The upper cover of a pool robot, between and around its two filter lids. Datum: the robot's middle at floor level; x forward, y across, z up.

- Four posts at (±63, ±151), tops at z = 183, and one at (-36.5, 52), z = 195, take 4.2 mm screws.
- Filters, 52 x 277 mm overall, lift out at x = ±78.
- Each lid has two 9 mm hooks at |x| = 35 to 44, with noses reaching |y| = 154. They need a catch at z = 181 that bears 40 N per lid. Fingers must get under the lid's edge.
- The outlet duct, 65.6 mm with a 70 mm flange, stands at (-4, 0), flange seat z = 235.8. It is one piece with its grille, snaps under a 3 mm seat, and must come out with a screwdriver.
- A cable sleeve with a 30.6 mm neck grips a 7 mm wall at (0, -56), top z = 239.5.
- A screwdriver must reach screws at (±49, ±149.4) below.
- Those screws hold the handle, whose flanges pass in under the cover at |x| up to 57, z = 168.5 to 172. Beside them the cover meets the side panels, whose upper edge runs through (|y|, z) = (145, 148), (163, 155) and (172, 162.5).
- Frame walls at |y| = 141 to 145 end at z = 150; suction must not leak there.
- Sun, chlorine; 100,000 a year.

One moulding has to carry duct, cable sleeve and lid catches in line with each other, so the cover is a single domed shell of ASA, 2.6 mm thick, injection moulded. ASA keeps its colour in the sun.

A spine about 61 mm wide runs between the lids. It bulges to 83 mm round the duct, whose flange is wider than the spine. The lids lie in recesses with a 0.7 mm seam.

Five screws sit at the bottom of wells, on 3 mm floors; ribs tie the four outer bosses to the skirts. The skirts end 0.2 mm above the frame's walls and shut off the suction.

Each latch slot is at least 20 mm long, much longer than its 9 mm hook, so with the lid open a screwdriver reaches the screw below. Next to it, a dish about 5.5 mm deep lets a finger under the lid. The sprue stands where the cable sleeve's flange hides its mark.

CAD program (CadQuery, mm):

```python
"""Top frame."""

import math
import cadquery as cq

DRAFT = 0.6  # degrees, on the deep moulded faces along a pull
SHUT_OFF = 3.5  # degrees, on edges where one half of a mould slides onto the other
SHUT_LEAN = math.tan(math.radians(SHUT_OFF))
ROOT_R = 0.8
X, Z = cq.Vector(1, 0, 0), cq.Vector(0, 0, 1)
SIDES = (1, -1)
CLEAR = 4.6
BOSS = 9.5
SKIN = [(4, 197, 201, 15), (45, 198, 201, 14), (68, 195, 201, 11), (84, 190, 201, 8.5), (94, 183, 200.5, 7), (101, 173, 200, 6.2), (109, 164.5, 198.5, 5.4), (120, 159.5, 195, 4.7), (133, 158, 188, 4.3),
        (147, 157, 181, 4.2), (163, 155, 176, 4.2), (180, 150, 170, 4.1), (197, 140, 159, 3.9), (212, 124, 141, 3.7), (224, 103, 118, 3.4), (233, 76, 87, 3), (238, 48, 54, 2.5), (240, 16, 18, 2)]
WALL, GAP = 2.6, 0.4  # of the covers, and the seams between them
SEAM = [(100, 146), (145, 148), (163, 155), (172, 162.5), (230, 162.5)]  # y, z of the side panel's upper edge
SPINE_X, SPINE_BULGE, LEDGE_X = 31, 42, 39
LID_EDGE = [(SPINE_X, 150, 206), (33.5, 155.5, 200), (44, 157.5, 197), (77, 156, 194), (114, 146, 186), (138, 124, 178), (149, 106, 168), (152.5, 100.4, 156), (154.5, 99.5, 141)]
LID_GAP = 0.7
LID_APEX_Z = 90  # the lid's edge faces all point to this height under the spine's edge
WELL_Y, LEDGE_END = 139, 129  # opening for a cartridge; the ledges beside it run out under the lid's edge, and shut the suction room there
HINGE_Z = 140
LATCH_Z = 181
LATCH_SLOT = (33, 56.6, 145.5, 153)
DISH_AT, DISH_TILT, DISH_W, DISH_L, DISH_DEEP = (45, 157.4, 189.8), 37, 23, 28, 7  # the finger dish under each latch, placed by the centre of its floor's round end; its depth counts from about 1.4 outside the skin
TOP_SCREW, TOP_SEAT = (63, 151), 183
SPINE_SCREW, SPINE_SEAT, SPINE_EAR = (-36.5, 52), 195, 232
HANDLE_Z = 172
HANDLE_SCREW = (49, 149.4)
TAB_W = 16
FRAME_TOP = 150
FRAME_Y = 145
FRAME_IN = 141
LIP_X = 151
SHUT = 0.2
PUMP_X = -4
GRILLE_D = 70
GRILLE_Z = 235.8
DUCT_D = 66
GRILLE_GAP = 0.6  # round its flange: room for what is left of the gate, however the grille is turned
PRY_W, PRY_L, PRY_DEEP = 7, 3, 1.2  # notch in the spine, by which a screwdriver lifts the grille out
RELIEF_Y = -56
RELIEF_Z = 239.5
RELIEF_D = 36
RELIEF_HOLE, RELIEF_GRIP = 30.6, 7  # the plug passes this hole, so the finished lead goes in and comes out whole


def block(x0, x1, y0, y1, z0, z1):
    return cq.Workplane(origin=(x0, y0, z0)).box(x1 - x0, y1 - y0, z1 - z0, centered=False)


def rod(at, d, length):
    return cq.Workplane(origin=at).circle(d / 2).extrude(length)


def peg(at, way, d, length, draft=DRAFT):
    """A boss or core pin, d across at its root."""
    tip = d / 2 - length * math.tan(math.radians(draft))
    return cq.Workplane(obj=cq.Solid.makeCone(d / 2, tip, length, cq.Vector(*at), way))


def rib(x0, x1, y0, y1, z0, z1, way, draft=DRAFT):
    """A block that narrows along way, up or down."""
    root = cq.Plane(((x0 + x1) / 2, (y0 + y1) / 2, z0 if way.z > 0 else z1), (1, 0, 0), way)
    return cq.Workplane(root).rect(abs(x1 - x0), abs(y1 - y0)).extrude(z1 - z0, taper=draft)


def both_ways(half):
    """An outline from its half on the plus side."""
    return [*half, *((-a, b) for a, b in reversed(half))]


def turned(shape):
    return shape.rotate((0, 0, 0), (0, 0, 1), 180)


def corners(room, shortest, x=(0, math.inf), y=(0, math.inf), z=(0, math.inf)):
    """The sharp outward edges of a room, which leave inside corners where it is cut away: those from this length on,
    whose middles lie between these distances from the three planes, on either side."""
    solid = room.val()

    def wanted(edge):
        middle = edge.positionAt(0.5)
        if edge.Length() < shortest or not all(low <= abs(v) <= high for v, (low, high) in zip(middle.toTuple(), (x, y, z))):
            return False
        faces = edge.ancestors(solid, "Face").Faces()
        if len(faces) != 2:
            return False
        a, b = (face.normalAt(middle) for face in faces)
        return a.getAngle(b) > math.radians(50) and not solid.isInside(middle + (a - b) * 0.1)

    return room.edges().filter(wanted)


def smooth(rows, places):
    """Rows at these fractions of the way, on curves that pass through the given ones and never overshoot."""
    steps = [math.dist(a[:3], b[:3]) for a, b in zip(rows, rows[1:])]
    rates = [[(v - u) / h for u, v in zip(a, b)] for a, b, h in zip(rows, rows[1:], steps)]
    slopes = [rates[0], *([2 * p * q / (p + q) if p * q > 0 else 0 for p, q in zip(a, b)] for a, b in zip(rates, rates[1:])), rates[-1]]
    out = []
    for place in places:
        s, k = place * sum(steps), 0
        while k < len(steps) - 1 and s > steps[k]:
            s, k = s - steps[k], k + 1
        t, h = s / steps[k], steps[k]
        out.append([(1 + 2 * t) * (1 - t) ** 2 * a + t * (1 - t) ** 2 * h * p + t * t * (3 - 2 * t) * b + t * t * (t - 1) * h * q for a, b, p, q in zip(rows[k], rows[k + 1], slopes[k], slopes[k + 1])])
    return out


def on_skin(row, turn):
    z, a, b, n = row
    turn += 0.12 * math.sin(4 * turn)  # closer points in the corners
    r = (abs(math.cos(turn)) ** n + abs(math.sin(turn)) ** n) ** (-1 / n)
    return cq.Vector(a * r * math.cos(turn), b * r * math.sin(turn), z)


def dome(depth=0.0):
    """The upper part of the body's smooth solid, depth under its outer face."""
    fine, rings, last = smooth(SKIN, [k / 240 for k in range(241)]), [], 240
    levels = range(88, last + 1, 8)
    for k in levels:
        ring = []
        for turn in (i * math.tau / 48 for i in range(48)):
            along = on_skin(fine[k], turn + 0.01) - on_skin(fine[k], turn - 0.01)
            up = on_skin(fine[min(k + 3, last)], turn) - on_skin(fine[k - 3], turn)
            ring.append(on_skin(fine[k], turn) - along.cross(up).normalized() * depth)
        if k in (levels[0], levels[-1]):
            level = sum(p.z for p in ring) / len(ring) - depth * (k == levels[0])
            ring = [cq.Vector(p.x, p.y, level) for p in ring]
        rings.append(cq.Wire.assembleEdges([cq.Edge.makeSpline(ring, periodic=True, parameters=list(range(49)))]))
    return cq.Workplane(obj=cq.Solid.makeLoft(rings))


def lid_outline(grow=0.0):
    """The pyramid that cuts a lid from the dome, grown by so much all round."""
    apex, edge = cq.Vector(SPINE_X - grow, 0, LID_APEX_Z), [cq.Vector(*p) for p in LID_EDGE]
    outward = [(edge[min(k + 1, len(edge) - 1)] - edge[max(k - 1, 0)]).cross(apex - p).normalized() for k, p in enumerate(edge)]
    edge = [p + n * grow for p, n in zip(edge, outward)]
    edge[0], edge[-1] = cq.Vector(apex.x, edge[0].y, edge[0].z), edge[-1] - Z * grow
    facing, rings = (X + Z).normalized(), []
    for far in (30, 260):
        left = [apex + (p - apex) * (far / (p - apex).dot(facing)) for p in edge]
        right = [cq.Vector(p.x, -p.y, p.z) for p in reversed(left)]
        rings.append(cq.Wire.assembleEdges([
            cq.Edge.makeSpline(left),
            cq.Edge.makeLine(left[-1], right[0]),
            cq.Edge.makeSpline(right),
            cq.Edge.makeLine(right[-1], left[0]),
        ]))
    pyramid = cq.Workplane(obj=cq.Solid.makeLoft(rings, True))
    return pyramid.cut(rod((0, 0, 0), 2 * (SPINE_BULGE - grow), 600))


def finger_dishes(wall=0.0):
    """The hollows by which a finger gets under a lid's edge; with a wall, their backs."""
    (x, y, z), tilt = DISH_AT, math.radians(DISH_TILT)
    side = [(DISH_W / 2 + wall, 0), (DISH_W / 2 + 0.75 * wall - 1.9, DISH_DEEP + wall)]
    round_end = cq.Workplane("XZ").polyline([(0, 0), *side, (0, side[1][1])]).close().revolve(180, (0, 0, 0), (0, -1, 0))
    dish = cq.Workplane("XZ").polyline(both_ways(side)).close().extrude(-DISH_L).union(round_end).val()
    places = [cq.Location(cq.Plane((s * x, t * y, z), (t, 0, 0), (0, -t * math.cos(tilt), -math.sin(tilt)))) for s in SIDES for t in SIDES]
    return cq.Workplane().newObject([dish.moved(place * cq.Location((0, 0, -DISH_DEEP))) for place in places])


sunk, screws = WALL + 0.2, [(s * TOP_SCREW[0], t * TOP_SCREW[1]) for s in SIDES for t in SIDES]

# what the lid lies on
well = block(LEDGE_X, LEDGE_X + 100, -WELL_Y, WELL_Y, 0, 300).cut(rod((0, 0, 0), 2 * (SPINE_BULGE + 6), 300))
ledge = block(0, LEDGE_END, -200, 200, HINGE_Z, 260).cut(well).intersect(dome(sunk))

recess = lid_outline(LID_GAP).cut(ledge)
under = (
    lid_outline(LID_GAP + WALL)
    .intersect(block(0, LEDGE_END, -200, 200, HINGE_Z + 5, 260))
    .cut(dome(sunk + WALL))
    .cut(rib(LEDGE_END - 11, LIP_X, -WELL_Y - 1.5, WELL_Y + 1.5, HANDLE_Z, 260, Z, SHUT_OFF))  # the ledges' ends keep out of the opening, and lean for the steel that shuts beside them
)
x0, x1, y0, y1 = LATCH_SLOT

# outer body
openings = (
    peg((0, RELIEF_Y, RELIEF_Z - RELIEF_GRIP - 1), Z, RELIEF_HOLE, 20, -DRAFT)
    .union(rod((PUMP_X, 0, GRILLE_Z), GRILLE_D + 2 * GRILLE_GAP, 10))
    .union(rod((PUMP_X, 0, GRILLE_Z - 10), DUCT_D, 11))
    .union(rib(PUMP_X - PRY_W / 2, PUMP_X + PRY_W / 2, DUCT_D / 2 - 1, GRILLE_D / 2 + PRY_L, GRILLE_Z - PRY_DEEP, GRILLE_Z + 10, -Z))
)
for x, y in screws:
    openings = openings.union(peg((x, y, 215), -Z, BOSS + 0.3, 215 - TOP_SEAT - 3)).union(rod((x, y, TOP_SEAT - 1), CLEAR, 5))
openings = openings.union(peg((*SPINE_SCREW, 240), -Z, BOSS + 0.3, 240 - SPINE_SEAT - 3)).union(rod((*SPINE_SCREW, SPINE_SEAT - 1), CLEAR, 5))
for s in SIDES:
    for t in SIDES:  # three sides of each latch slot lean for the steel that shuts there; the fourth is the catch
        slot = rib(s * x0, s * x1, t * y0, t * (y1 + 5), LATCH_Z - 1, 207, -Z, SHUT_OFF)
        openings = openings.union(slot.intersect(rib(0, s * (x1 + 5), 0, t * (y1 + 0.25), LATCH_Z - 1, 215, -Z)))

outer = (
    dome()
    .cut(recess)
    .cut(turned(recess).cut(rod((*SPINE_SCREW, 0), BOSS + 6, SPINE_EAR)))
    .union(peg((0, RELIEF_Y, RELIEF_Z - 6), Z, RELIEF_D + 4, 6, 5))
    .cut(openings)
    .cut(finger_dishes())
)

# what stands in the inner room
inside = (
    rod((PUMP_X, 0, GRILLE_Z - 3), GRILLE_D + 5, 10)
    .union(block(PUMP_X - PRY_W / 2 - WALL, PUMP_X + PRY_W / 2 + WALL, DUCT_D / 2, GRILLE_D / 2 + PRY_L + WALL, GRILLE_Z - 3, GRILLE_Z + 7))
    .union(peg((0, RELIEF_Y, RELIEF_Z - RELIEF_GRIP), Z, RELIEF_D + 3, 10, -DRAFT))
)
for x, y in screws:  # bosses, each tied to its skirt
    inside = inside.union(peg((x, y, 215), -Z, BOSS + 4.6, 215 - TOP_SEAT))
    inside = inside.union(rib(x - 5, x + 5, math.copysign(FRAME_IN + 2, y), y, TOP_SEAT, 215, -Z))
inside = inside.union(peg((*SPINE_SCREW, 240), -Z, BOSS + 4.6, 240 - SPINE_SEAT))
inside = inside.union(finger_dishes(WALL))
for t in SIDES:  # skirts down to the frame's walls, and catches of the latches
    inside = inside.union(rib(-LIP_X, LIP_X, t * (FRAME_IN + 0.6), t * (FRAME_IN + 3.6), FRAME_TOP + SHUT, 220, -Z))
    for s in SIDES:
        inside = inside.union(rib(s * (x0 - 0.5), s * (x1 + 1.8), t * (y1 - 1), t * (y1 + 2.2), LATCH_Z, 205, -Z))

room = dome(WALL).cut(under).cut(turned(under)).cut(inside)
room = corners(room, 35, x=(SPINE_X - 4, LEDGE_X), y=(SPINE_BULGE + 8, WELL_Y)).fillet(ROOT_R)  # steps under the spine
room = corners(room, 35, y=(FRAME_IN, FRAME_Y), z=(HANDLE_Z, math.inf)).fillet(ROOT_R)  # roots of the skirts

# extent of the frame with its spine
extent = cq.Workplane("YZ").polyline(both_ways([*((y, z + GAP) for y, z in SEAM), (SEAM[-1][0], 300)])).close().extrude(230, both=True)
half = HANDLE_SCREW[0] + TAB_W / 2 + 1 + (HANDLE_Z - HINGE_Z) * SHUT_LEAN
for t in SIDES:  # notches for the handle's flanges, their ends leaning with the mould's parting
    extent = extent.cut(rib(-half, half, t * (FRAME_Y + 3), t * 240, HINGE_Z, HANDLE_Z + GAP, Z, SHUT_OFF))

result = outer.intersect(extent).cut(room)
```
